When a starter's fork pulls its drive out of mesh, the pinion has to come too, with up to 150 N. Two of these pieces make that link; they enter the pinion's groove from opposite sides. From the face they rest on, the pinion's 25 mm shoulder ends 0.3 mm below and its teeth begin 3.2 mm above. The groove between is 20.5 mm across, with R1 at the teeth. A surrounding rim of 41 mm bore stands 0.8 mm high; the pieces pass over it, drop inside, and must then stay together. A shell's lip, 31.5 mm inside, presses on them from above and must not touch the rim. The pinion turns freely in them, in grease. That makes 200,000 a year.

The edge rubs on a hard shoulder and the piece is thin, so I blank it from hard spring-steel strip rather than harden it afterwards and risk warping. It is tumbled and oiled.

At 1.5 mm thick it passes between rim and teeth with 0.9 mm to spare, or about 0.75 at the groove's R1. Once dropped in, it stands 0.7 mm above the rim, so the lip presses on it and not on the rim.

The 40.8 mm outside leaves 0.1 mm to the rim, which keeps the two halves from spreading. The 21.5 mm inside clears the groove by 0.5 mm and still overlaps the shoulder by 1.75 mm a side. Each half stops 0.1 mm short of the centre line, so the pair never jams end to end. Rounded corners, 0.75 mm, suit the punch and help the piece into the groove.

The model, in FreeCAD:

```python
"""Half washer."""

import math

import FreeCAD as App
import Part
from FreeCAD import Vector

RIM_HOLE = 41
HALF_D, HALF_T, HALF_HOLE, HALF_GAP = RIM_HOLE - 0.2, 1.5, 21.5, 0.2

x = HALF_GAP / 2
y_outer = math.sqrt((HALF_D / 2) ** 2 - x**2)
y_inner = math.sqrt((HALF_HOLE / 2) ** 2 - x**2)

outline = Part.Wire([
    Part.Arc(Vector(x, -y_outer, 0), Vector(HALF_D / 2, 0, 0), Vector(x, y_outer, 0)).toShape(),
    Part.LineSegment(Vector(x, y_outer, 0), Vector(x, y_inner, 0)).toShape(),
    Part.Arc(Vector(x, y_inner, 0), Vector(HALF_HOLE / 2, 0, 0), Vector(x, -y_inner, 0)).toShape(),
    Part.LineSegment(Vector(x, -y_inner, 0), Vector(x, -y_outer, 0)).toShape(),
])
half = Part.Face(outline).extrude(Vector(0, 0, HALF_T))
upright = [e for e in half.Edges if e.BoundBox.ZLength > HALF_T / 2]
half = half.makeFillet(HALF_T / 2, upright)

result = half
Part.show(result)
```
